Linking a vacuum switch's end cap, bellows and plastic guide bush, this seat keeps them on one axis and takes twist from the bush. Heights run from the cap's outer face, positive into the vacuum. The cap is 0.8 mm thick, and a copper shield lies at 1.8 to 2.6 mm; both have 40 mm holes to be centred. The bellows' cuff, 28.5 mm inside and 3 mm long, is brazed on from 4 to 7 mm. The bush comes from below: its tube is 25.8 mm across, and three lugs, 10.96 mm wide and 120° apart, reach up to −4 mm. Three M3 screws on a 34 mm circle hold it and enter up to 3.5 mm beyond the lugs. Torque can reach 15 N m if the stem is bolted up carelessly. No screw hole may leak. We need 20,000 a year.

Everything here must share one axis, so bore, boss, spigot and brazed face are turned in one chucking. The stock is hollow 304L bar, non-magnetic and brazeable once nickel plated.

The body is 45 mm across and 6 mm thick, with a 26 mm bore for the bush. Above it a 39.9 mm boss, 4 mm high, centres cap and shield, and a 28.4 mm spigot, 3 mm high, takes the cuff. Each brazed diameter has 0.1 mm of play.

Three radial slots, 11 mm wide and 2 mm deep, hold the lugs with 0.04 mm of play. At 15 N m each lug bears about 300 N (15 / 3 / 0.017 m). The M3 holes start in the slots and end 7.8 mm above the body's lower face. They would break through the 6 mm body, but the boss above keeps them blind with 2.2 mm to spare.

The part in CadQuery (millimetres):

```python
"""Guide seat. Its boss centres cap and end shield, and keeps the tapped holes blind; the spigot above takes the bellows' lower cuff.

z = 0 is the body's lower face; the cap's outer face, from which the brief counts, is at z = 6.
"""

from math import radians, tan
import cadquery as cq

BRAZE_PLAY = 0.1  # on the diameter of a brazed seat
EDGE, SMALL_EDGE = 0.5, 0.3
THREAD_D = 12
THREAD_L, CORE_D, CORE_L, DRILL_POINT = 18, 10.2, 24, 140
BELLOWS_ID = 28.5
CUFF_L = 3
CUFF_SEAT_D = BELLOWS_ID - BRAZE_PLAY
GUIDE_D = 45
SEAT_H = 6
SEAT_BORE, BOSS_HOLE, BOSS_H = 26, 40, 4
BOSS_D = BOSS_HOLE - BRAZE_PLAY
SLOT_W = 11
SLOT_DEPTH = 2
SCREWS, SCREW_CIRCLE, SCREW_START = 3, 34, 90
SCREW_D = 3
SCREW_PITCH = 0.5
SCREW_THREAD_L, SCREW_CORE_L, SCREW_MOUTH = 4.5, 5.3, 3.4


def tapped_hole(mouth, d=THREAD_D, length=THREAD_L, core=CORE_D, core_l=CORE_L):
    """A countersunk, blind tapped hole: M12, unless other sizes are given, as they are here."""
    point = core / 2 / tan(radians(DRILL_POINT / 2))
    return (
        cq.Workplane("XZ")
        .polyline([
            (0, 0),
            (mouth / 2, 0),
            (d / 2, (mouth - d) / 2),
            (d / 2, length),
            (core / 2, length),
            (core / 2, core_l),
            (0, core_l + point),
        ])
        .close()
        .revolve(360, (0, 0, 0), (0, 1, 0))
    )


hole = tapped_hole(SCREW_MOUTH, SCREW_D, SCREW_THREAD_L, SCREW_D - SCREW_PITCH, SCREW_CORE_L)
seat = cq.Workplane("XY").circle(GUIDE_D / 2).extrude(SEAT_H)
for d, top in ((BOSS_D, SEAT_H + BOSS_H), (CUFF_SEAT_D, SEAT_H + BOSS_H + CUFF_L)):
    seat = seat.union(
        cq.Workplane("XY").circle(d / 2).extrude(top).faces(">Z").edges().chamfer(SMALL_EDGE)
    )
seat = seat.faces(">Z").workplane(origin=(0, 0, 0)).hole(SEAT_BORE)
seat = seat.faces("<Z").edges().chamfer(EDGE)

slots = (
    cq.Workplane("XY")
    .polarArray(GUIDE_D / 2, SCREW_START, 360, SCREWS)
    .box(GUIDE_D, SLOT_W, SLOT_DEPTH, centered=(True, True, False))
)
screw_holes = (
    cq.Workplane("XY", origin=(0, 0, SLOT_DEPTH))
    .polarArray(SCREW_CIRCLE / 2, SCREW_START, 360, SCREWS)
    .eachpoint(lambda loc: hole.val().moved(loc), True)
)

result = seat.cut(slots).cut(screw_holes)
```
